- Job: a bright upright line on the front and rear of a worktop machine's body, at each side.
- It lies in a groove in a painted plastic wall. Datum: the groove's lower end, in the plane of the flat wall beside it.
- Groove: 3.4 mm wide, 3.5 mm deep from that plane, 154.9 mm long at the rear, straight. In front it is 154.6 mm long and open at its lower end, into the recess of a removable tube. Across its width the wall begins to round off, by 1 mm at the far side.
- A plate of aluminium 5052-H32 closes the groove's upper end. Above it a bright line 3 mm wide goes on, 0.5 mm out from the same plane; the two lines should be flush.
- No load but fingers and a cloth. Indoors, up to 35 °C.
- Four are needed a year.

A plain bar is enough here, and it should match the plate it meets in colour and finish. I therefore cut it by laser from 3 mm aluminium 5052-H32 sheet, sand smooth the cut edge that shows, break its corners and anodise it.

The sheet's thickness lies across the 3.4 mm groove and leaves 0.4 mm for paint and adhesive. The bar is 3.8 mm deep: 3.3 mm lies behind the flat wall's plane and 0.5 mm stands out, to be flush with the line above the plate. This leaves 0.2 mm behind the bar for paint and adhesive on the groove's floor, which would push a bar that filled the groove's whole depth out to 0.7 mm. Where the wall rounds off, up to 1.5 mm of the bar's side shows.

At 154.6 mm long it butts against that plate. At the rear it leaves 0.3 mm at the lower end, where a small gap shows least; in front it ends level with the recess's roof. The bar has no holes or hooks, since bonding along the whole groove holds it. It is the same either way up, so one shape fits all four places.

The model, in build123d:

```python
"""Post trim, drawn lying: x points out of the wall from its flat plane, y up the groove from the bar's lower end, z across the groove.

At the rear, y = 0 lies 0.3 mm above the groove's lower end.
"""

from build123d import *

WAIST = 225
TRIM = 3
TRIM_PROUD = 0.5
TRIM_SUNK = 3.5  # the groove's depth
BED = 0.2  # paint and adhesive on the groove's floor
BODY_TOP = WAIST - TRIM
TUBE_Z = 45
END_D = 44
CRADLE_R = END_D / 2 + 0.4


def both(half):
    return -half, half


def block(xs, ys, zs, mode=Mode.ADD):
    with Locations(tuple(sum(span) / 2 for span in (xs, ys, zs))):
        Box(*(abs(b - a) for a, b in (xs, ys, zs)), mode=mode)


with BuildPart() as trim:
    block((BED - TRIM_SUNK, TRIM_PROUD), (0, BODY_TOP - TUBE_Z - CRADLE_R), both(TRIM / 2))

result = trim.part
```
